In the lock that grips a spool from inside, an 18.95 mm brass cam with 4 mm throw has to push a sliding arm outward by 8 mm through a coil spring, and pull it back again. The piece between cam and arm is wanted, 60 a year. With the cam's centre as origin and the arm moving along −y, a 6 mm bolt that carries the 10 mm spring runs parallel to y at x −17.9. The spring's upper end stands at y −21, and the bolt's head pulls from y −13. A 6 mm guide pin at x 10.6 keeps the arm in line and slides in it. The spring pushes with up to 124 N. All this lies in a gap 12 mm high between two plates, with grit and water about.

The cam turns inside the link, so its eye is a full ring: 19 mm bore, 24 mm outside. It can push and pull without a second part. The link is milled from 6061 and 11.9 mm thick, which leaves 0.05 mm to each plate and keeps it from tilting.

A lug 8 mm thick reaches out to the spring. Its lower face takes the spring, its upper face the bolt's head, and a 6.6 mm hole lets the bolt slide. With 124 N at a lever of 11.5 mm, the lug bends with 124 × 11.5 / 127 mm³ = 11 MPa.

Spring and cam are not in line, so the link wants to twist. The guide pin on the other side holds it straight. It is pressed into a blind hole 14 mm deep, which stops short of the cam's bore. Hard anodising protects the eye, where brass and grit rub. A coat of 0.05 mm grows outward by half, which would take all of the cam's 0.05 mm of play. So before coating the eye is milled to 19.05 mm and the link to 11.85 mm thick, and the pin's hole is plugged.

CAD program (FreeCAD, mm):

```python
"""Cam link. Rides on the lock's cam; its lug pushes the post arm through the grip spring, and draws it back by the adjusting bolt's head.

The origin is the axis on which the spool turns; the cam's centre, from which the brief measures, is at CAM_AT.
"""

import math
import FreeCAD as App
import Part
from FreeCAD import Vector

CLEAR = {2: 2.4, 3: 3.4, 4: 4.5, 5: 5.5, 6: 6.6, 8: 9}
LEAD_IN = 0.5
RUN = 0.05  # running clearance, taken off each face of the link
TIGHT = 0.02
DRILL_POINT = 140
LOCK_AT = (-66, -22)
LOCK_GAP = 12
LOCK_TURN = -8
CAM_D = 19
CAM_THROW = 4
CAM_EYE = 24
POST_ARM_T = LOCK_GAP - 2 * RUN
LINK_LUG = (-47, -39)
ADJUSTER_X = -84.5
LINK_BACK = -51
LINK_PIN_X = -56
LINK_PIN_IN = 13
SPINE_X = -73
PY = Vector(0, 1, 0)
CORNER_R = 2
BACK_R = 6
INNER_R = 1.7


def polar(radius, angle):
    return Vector(radius * math.cos(math.radians(angle)), radius * math.sin(math.radians(angle)), 0)


def outline(arcs):
    """A closed face of arcs (centre, radius, first and last angle), joined by straight lines."""
    edges = []
    ends = []
    for centre, radius, first, last in arcs:
        a, b, c = [centre + polar(radius, angle) for angle in (first, (first + last) / 2, last)]
        edges.append(Part.Arc(a, b, c).toShape())
        ends.append((a, c))
    wire = []
    for i, edge in enumerate(edges):
        wire.append(edge)
        start, end = ends[i][1], ends[(i + 1) % len(ends)][0]
        if start.distanceToPoint(end) > 1e-6:
            wire.append(Part.LineSegment(start, end).toShape())
    return Part.Face(Part.Wire(wire))


def point_of(d):
    return d / 2 / math.tan(math.radians(DRILL_POINT / 2))


def plain(d, depth, spot, into):
    return Part.makeCylinder(d / 2, depth, spot, into)


def blind(d, depth, spot, into):
    point = Part.makeCone(d / 2, 0, point_of(d), spot + into * depth, into)
    return plain(d, depth, spot, into).fuse(point)


def seat(d, depth, spot, into):
    """A bore with a lead-in."""
    lead_in = Part.makeCone(d / 2 + LEAD_IN, d / 2, LEAD_IN, spot, into)
    return plain(d, depth, spot, into).fuse(lead_in)


CAM_AT = Vector(*LOCK_AT, 0) + polar(CAM_THROW, LOCK_TURN - 90)

low, high = LINK_LUG
eye_r = CAM_EYE / 2
reach = eye_r + INNER_R  # from the cam's centre to those of the fillets beside the eye

# the back leans from its corner towards a point just inside the eye
lean = math.degrees(math.atan2(LINK_BACK - (CAM_AT.x + eye_r - 1), CAM_AT.y - (high + 4)))
back_off = (eye_r - 1) * math.cos(math.radians(lean))
right = lean - math.degrees(math.acos((back_off + INNER_R) / reach))
left = 360 - math.degrees(math.acos((SPINE_X - INNER_R - CAM_AT.x) / reach))

plan = outline([
    (Vector(ADJUSTER_X - 6 + CORNER_R, low + CORNER_R, 0), CORNER_R, 180, 270),
    (Vector(LINK_BACK - CORNER_R, low + CORNER_R, 0), CORNER_R, 270, 360),
    (Vector(LINK_BACK - BACK_R, high + 4 - BACK_R * math.tan(math.radians(lean / 2)), 0), BACK_R, 0, lean),
    (CAM_AT + polar(reach, right), INNER_R, lean + 180, right + 180),
    (CAM_AT, eye_r, right, left),
    (CAM_AT + polar(reach, left), INNER_R, left - 180, 0),
    (Vector(SPINE_X - INNER_R, high + INNER_R, 0), INNER_R, 0, -90),
    (Vector(ADJUSTER_X - 6 + CORNER_R, high - CORNER_R, 0), CORNER_R, 90, 180),
])

link = plan.extrude(Vector(0, 0, POST_ARM_T))
link = link.cut(seat(CAM_D, POST_ARM_T, CAM_AT + Vector(0, 0, POST_ARM_T), Vector(0, 0, -1)))
link = link.cut(plain(CLEAR[6], high - low, Vector(ADJUSTER_X, low, POST_ARM_T / 2), PY))
link = link.cut(blind(6 - TIGHT, LINK_PIN_IN + 1, Vector(LINK_PIN_X, low, POST_ARM_T / 2), PY))

result = link.removeSplitter()
Part.show(result)
```
